Light has to get from a lamp in a laryngoscope's handle to the tip of its blade. Design the piece that carries it.

Datum: the handle's axis and the hinge pin's height. The lamp is a 5 mm LED pointing up the axis, its top 7.7 mm below the pin. The foot stands in a trough 5.2 mm wide whose sole is 7.4 mm below. The blade's web, 1.6 mm thick, lies 5.1 to 6.7 mm to the side. Its window, 35.5 × 9.3 mm, is centred 32 mm ahead and 12.7 mm up. Beyond the web a gutter runs forward to a lip 19.2 mm to the side; leave 4 mm free beside the lip for the view. The tip is 90.3 mm ahead.

Black sleeving, 5.3 mm bore and 6.7 mm outside, slides over all but the foot. Light should leave 25 to 40 mm short of the tip, parallel to the blade as seen from above. Used once; 200,000 a year.

A clear rod that carries light by internal reflection needs smooth walls and gentle bends. I take acrylic, 5 mm round, moulded in a polished tool parted along the rod's centre line.

The rod matches the LED's diameter and leaves 0.15 mm of air inside the sleeving, which the reflection needs. The foot sits 0.4 mm above the sole, 0.7 mm from the lamp. From there the rod rises, arches forward behind the web, passes through the window at 34° and turns back to run nearly along the gutter. All bends are R15, three diameters.

It ends 34 mm short of the tip, with 4.8 mm left between sleeve and lip. The last leg still points 8° toward the open side. So the end face is cut 16° off square: in acrylic of index 1.49, 16° inside becomes 24° outside, and the beam turns back by 8°, parallel to the blade from above. It keeps a 7° dip toward the tip.

CAD program (FreeCAD, mm):

```python
"""Light guide. The slanted outlet is a prism: it turns the beam 8 degrees back toward the web, on to the middle of the tip."""

from math import cos, radians, sin, tan
import FreeCAD as App
import Part
from FreeCAD import Vector

FLOOR_H = 2.4
PIN_H = 9.8
ROD_D = 5
ROD_RECESS = 0.4
GUIDE_R, ARCH_Z, DESCENT, RUN_L = 15, 2.4, 14.5, 7
KICK_SIDE, KICK_L = 34, 9  # through the window
OUTLET_SIDE, OUTLET_DOWN, OUTLET_L, BEVEL = 8, 7, 9.5, 16
SOLE = FLOOR_H - PIN_H


def heading(side, down):
    """Toward the tip, turned so far to the blade's open side and so far down."""
    side, down = radians(side), radians(down)
    return Vector(-cos(down) * cos(side), -cos(down) * sin(side), -sin(down))


GUIDE_LEGS = [(heading(0, DESCENT), RUN_L), (heading(KICK_SIDE, OUTLET_DOWN), KICK_L), (heading(OUTLET_SIDE, OUTLET_DOWN), OUTLET_L)]
OUTLET_FACE = heading(OUTLET_SIDE + BEVEL, OUTLET_DOWN)


def guide_path(stock=0.0):
    """Up from the heel, over an arch behind the web, through the window, and back along the web's inside."""
    curves = [Part.LineSegment(Vector(0, 0, SOLE + ROD_RECESS), Vector(0, 0, ARCH_Z))]
    tangent = Vector(0, 0, 1)
    for n, (way, length) in enumerate(GUIDE_LEGS, 1):
        start = curves[-1].EndPoint
        angle = way.getAngle(tangent)
        halfway = (tangent + way).normalize()
        middle = start + (tangent + halfway) * (GUIDE_R * tan(angle / 4))
        end = start + (tangent + way) * (GUIDE_R * tan(angle / 2))
        curves.append(Part.Arc(start, middle, end))
        curves.append(Part.LineSegment(end, end + way * (length + stock * (n == len(GUIDE_LEGS)))))
        tangent = way
    return curves


path = Part.Wire([curve.toShape() for curve in guide_path(ROD_D)])
outlet = guide_path()[-1].EndPoint

profile = Part.Wire([Part.makeCircle(ROD_D / 2, Vector(0, 0, SOLE + ROD_RECESS))])
swept = path.makePipeShell([profile], True, False)
beyond_outlet = Part.makeCylinder(2 * ROD_D, 4 * ROD_D, outlet - OUTLET_FACE * ROD_RECESS, OUTLET_FACE)

result = swept.cut(beyond_outlet)
Part.show(result)
```
